The seam between the plastic base and cover of an outdoor valve actuator must keep out water jets to IP66 at -20 to 50 °C. The cover's underside has a groove 3 mm wide and 4.5 mm deep, and the base has a rib 1.4 mm wide that enters it by 1.1 mm once the two faces meet; from the middle of the box both follow a closed line through (74, 138), (59.5, 152.5) and (35, 157.5) mm, mirrored to all four quarters, with 4 mm radii at the corners. The seal should be squeezed by 10 to 30% of its height, and it must stay in the downward-facing groove whenever the cover is lifted for hand operation; production is 3,000 boxes a year with one seal each.

About 870 mm of plastic seam will never be quite flat, so the seal has to forgive uneven gaps. I make it tall and soft: one closed ring of moulded EPDM, 4.5 mm high and 2.4 mm wide with rounded edges.

The rib presses it 1.1 mm, which is 1.1 / 4.5 = 24%. A seam that gapes by 0.3 mm costs only 7 points of that.

Rubber changes shape but hardly shrinks, so it needs somewhere to go. The section fills 9.6 mm², while the groove keeps 13.5 - 1.5 = 12 mm² after the rib has entered. The 0.6 mm left across the width takes the bulge.

That same play would let the ring fall out of a downward-facing groove. Sixteen pips, 3.4 mm across, are therefore wider than the 3 mm groove and grip its walls. They sit at mid-height and taper up and down, so both mould halves release them.

CAD program (CadQuery, mm):

```python
"""Gasket. A tall, soft section; its pips are wider than the cover's groove and keep it there."""

import cadquery as cq

FLAT = 35
SEAL_PATH = [(74, 138), (59.5, 152.5), (FLAT, 157.5)]
GROOVE_H = 4.5
GASKET_W, PIP_D, PIP_PITCH = 2.4, 3.4, 52


def quartered(points, radius):
    """An outline that is symmetric both ways, from its first quarter."""
    half = points + [(-x, y) for x, y in reversed(points)]
    outline = cq.Wire.makePolygon(half + [(-x, -y) for x, y in half], close=True)
    return outline.fillet2D(radius, outline.Vertices())


path = quartered(SEAL_PATH, 4)
section = cq.Plane(origin=path.positionAt(0), xDir=(0, 0, 1), normal=path.tangentAt(0))
gasket = cq.Workplane(section).slot2D(GROOVE_H, GASKET_W).sweep(path)

pip = (
    cq.Workplane("XZ")
    .polyline([(0, -1.5), (0.8, -1.5), (PIP_D / 2, -0.5), (PIP_D / 2, 0.5), (0.8, 1.5), (0, 1.5)])
    .close()
    .revolve(360, (0, 0, 0), (0, 1, 0))
    .val()
)
for rows in ((2 * SEAL_PATH[0][0], PIP_PITCH, 2, 6), (PIP_PITCH, 2 * SEAL_PATH[-1][1], 2, 2)):
    gasket = gasket.union(cq.Workplane("XY").rarray(*rows).eachpoint(lambda loc: pip.moved(loc)))

result = gasket
```
